A flat back pad spreads the push of a 20 kg load carrier on the wearer's back. In its middle it needs a raised cushion, built up from two equal layers that are sewn on one after the other. Design one layer.

Measure from the cushion's centre, on the pad's middle line. The hip belt's upper edge crosses the pad 98 mm below. Screw washers, 9 mm across, sit in the pad 80 mm to each side at 55 mm above the centre, and 70 mm to each side at 91 mm below. They must stay free. Two side cushions begin 85 mm from the middle line, and air should pass between them and this one. The shoulder straps are rooted 140 mm above.

Both layers together should raise the pad by 10 mm. They are pressed, rubbed and soaked with sweat all day. The need is 20 layers a year.

Two layers must give 10 mm, so each is 5 mm of foam-backed cloth. It is soft against the back, and it can be sewn through. For 20 pieces a year I have it cut flat with a knife from a template, since no cutting die would pay its way.

The outline is 176 mm high. It ends 92 mm below the centre, 6 mm short of the belt, so the belt's edge doesn't ride up on it. The top, at 84 mm, stays well below the strap roots.

It is 88 mm wide near the bottom and 92 mm near the top. That leaves about 41 mm of open channel to each side cushion, and the screw washers lie outside the edge.

The corners are rounded, 22 mm at the bottom and 18 mm at the top. The seam can follow them without stopping, and there is no point to curl up under rubbing. Both layers are the same piece, so one template serves.

CAD program (build123d, mm):

```python
"""Spine cushion."""

import math
from build123d import *

LAYER = 5


def contour(circles, inset=0):
    """The face inside a line drawn taut anticlockwise round circles (x, y, r); a negative radius is a hollow."""
    rings = [(Vector(x, y), r - inset) for x, y, r in circles]
    spans = []
    for (a, ra), (b, rb) in zip(rings, rings[1:] + rings[:1]):
        way, lean = (b - a).normalized(), (ra - rb) / (b - a).length
        out = way * lean + Vector(way.Y, -way.X) * math.sqrt(1 - lean ** 2)
        spans.append((a + out * ra, b + out * rb))
    edges = []
    for (start, end), (onward, _) in zip(spans, spans[1:] + spans[:1]):
        edges.append(Edge.make_line(start, end))
        if (onward - end).length > 1e-6:
            edges.append(Edge.make_tangent_arc(end, end - start, onward))
    return Face(Wire(edges))


def slab(face, z0, z1, mode=Mode.ADD):
    extrude(face.moved(Pos(0, 0, z0)), amount=z1 - z0, dir=(0, 0, 1), mode=mode)


circles = [(-22, -70, 22), (22, -70, 22), (28, 66, 18), (-28, 66, 18)]

with BuildPart() as pad:
    slab(contour(circles), 0, LAYER)

result = pad.part
```
